One gear of a servo has its pin on top of a fixed tower, 5.6 mm across, yet must be driven from beside the tower's foot. This is its wheel. Heights in mm from the tower's top, minus being down.

- Driven at 3.5:1 by a pinion of 10 teeth, module 0.3, 20 degrees, shift +0.4, on an axis 6.75 away, with free teeth from -3.5 to -1.7.
- Turns a bronze pinion of 12 teeth, module 0.3, shift +0.5, which rests on the tower; its teeth are turned down to 4 across from 0 to 1.8.
- Another wheel turns below -3.5, and one above 2.3. From -1.6 up, a gear 5.6 across turns on the driving pinion's axis.
- Up to 0.066 N m at stall, reversing.
- Teeth true to the wheel's own bore, where the pinion sits, within 0.025. The pinion's turned-down seat is true to the pinion's bore within 0.02.
- 20,000 a year, greased, -20 to +60 C.

The teeth must be low and the pinion high, so the wheel becomes an upturned cup over the tower. Its toothed rim, 35 teeth and 1.2 mm thick, lies at the foot. A hub 5 mm high rises from there to a 1.5 mm web, which holds the pinion.

The hub is squeezed between tower and neighbouring gear. With a bore of 6.1 mm it clears the tower by 0.25 mm. At 7.5 mm outside it clears the gear by 6.75 - 2.8 - 3.75 = 0.2 mm. That leaves a wall of 0.7 mm, ample for 0.066 N m.

It is turned from 7075-T6, hobbed and hard anodised for wear. The web is broached to fit the pinion's turned-down teeth, 0.015 mm tight on the tips, and left bare, so torque passes through teeth and not through friction. The web stays 0.3 mm above the tower; only the bronze pinion rubs there.

The model, in FreeCAD:

```python
"""Second wheel. z = 0 is the underside of its toothed rim, 3.2 below the tower's top."""

import FreeCAD as App
import Part
from FreeCAD import Vector
from math import acos, cos, pi, radians, sin, tan

PRESSURE_ANGLE = 20
PINION_LASH = 0.005
MID_LASH = 0.04  # the two meshes between the pins take up the run-out of two compound gears


class Teeth:
    def __init__(self, module, count, shift, backlash=PINION_LASH):
        self.module = module
        self.count = count
        self.shift = shift
        self.backlash = backlash


SECOND_WHEEL = Teeth(0.3, 35, -0.4, MID_LASH)
SECOND_PINION = Teeth(0.3, 12, 0.5)
KEY_ROOT_PLAY, KEY_FLANK_PLAY, KEY_LEAD_IN = 0.04, 0.01, 0.3  # where a wheel sits on its pinion's teeth; its bore is left bare
PRESS = 0.015  # interference of the small press fits; it closes a bronze pinion's bore by 0.005
EDGE = 0.15  # lead-in on the small pieces
SECOND_FACE = 1.2
SECOND_SEAT_D = 4
CUP_D, CUP_BORE, CUP_H, CUP_WEB = 7.5, 6.1, 5, 1.5  # the second wheel's hub covers the tower


def tip_d(t):
    return t.module * (t.count + 2 + 2 * t.shift)


def root_d(t):
    return t.module * (t.count - 2.5 + 2 * t.shift)


def half_tooth(t, r):
    """Half the angle that an involute tooth takes up at radius r."""
    a = radians(PRESSURE_ANGLE)
    at_r = acos(min(1, t.module * t.count / 2 * cos(a) / r))
    thick = t.module * (pi / 2 + 2 * t.shift * tan(a)) - t.backlash
    return thick / (t.module * t.count) + tan(a) - a - tan(at_r) + at_r


def polar(r, a):
    return Vector(r * cos(a), r * sin(a), 0)


def gear_outline(t):
    """The section of a spur gear, with a tooth on +X."""
    root, tip, step = root_d(t) / 2, tip_d(t) / 2, 2 * pi / t.count
    start = max(root, t.module * t.count / 2 * cos(radians(PRESSURE_ANGLE)))
    radii = [start + (tip - start) * f for f in (0, 0.15, 0.4, 0.7, 1)]
    foot = half_tooth(t, start)
    edges = []
    for k in range(t.count):
        a = k * step
        for side in (-1, 1):
            flank = Part.BSplineCurve()
            flank.interpolate([polar(r, a + side * half_tooth(t, r)) for r in radii])
            edges.append(flank.toShape())
            if start > root:
                edges.append(Part.LineSegment(polar(root, a + side * foot), polar(start, a + side * foot)).toShape())
        edges.append(Part.Arc(*[polar(tip, a + side * half_tooth(t, tip)) for side in (-1, 0, 1)]).toShape())
        edges.append(Part.Arc(polar(root, a + foot), polar(root, a + step / 2), polar(root, a + step - foot)).toShape())
    return Part.Face(Part.Wire(Part.sortEdges(edges)[0]))


def keyed_bore(t, seat_d):
    """Corners of a wheel's broached bore, which takes the turned-down teeth of its pinion."""
    inner, outer = root_d(t) / 2 + KEY_ROOT_PLAY, (seat_d - PRESS) / 2
    flank = [inner, t.module * t.count / 2, outer]
    return [polar(r, 2 * pi * k / t.count + side * (half_tooth(t, r) + KEY_FLANK_PLAY / r))
            for k in range(t.count) for side in (-1, 1) for r in flank[::-side]]


def key_lead_in(mate, z):
    """The countersink that leads a pinion's teeth into the keyed bore whose mouth is at z."""
    r = root_d(mate) / 2 + KEY_LEAD_IN
    return Part.makeCone(0, r, r, Vector(0, 0, z - r))


outline, lead_in = gear_outline(SECOND_WHEEL), key_lead_in(SECOND_PINION, CUP_H)
rim = outline.extrude(Vector(0, 0, SECOND_FACE))
cup = Part.makeCylinder(CUP_D / 2, CUP_H)
cup = cup.makeChamfer(EDGE, [e for e in cup.Edges if e.CenterOfMass.z > CUP_H - 0.001])
part = rim.fuse(cup).removeSplitter()
part = part.cut(Part.makeCylinder(CUP_BORE / 2, CUP_H - CUP_WEB))
corners = keyed_bore(SECOND_PINION, SECOND_SEAT_D)
bore = Part.Face(Part.makePolygon(corners + corners[:1])).extrude(Vector(0, 0, CUP_H))
part = part.cut(bore)
part = part.cut(lead_in)

result = part
Part.show(result)
```
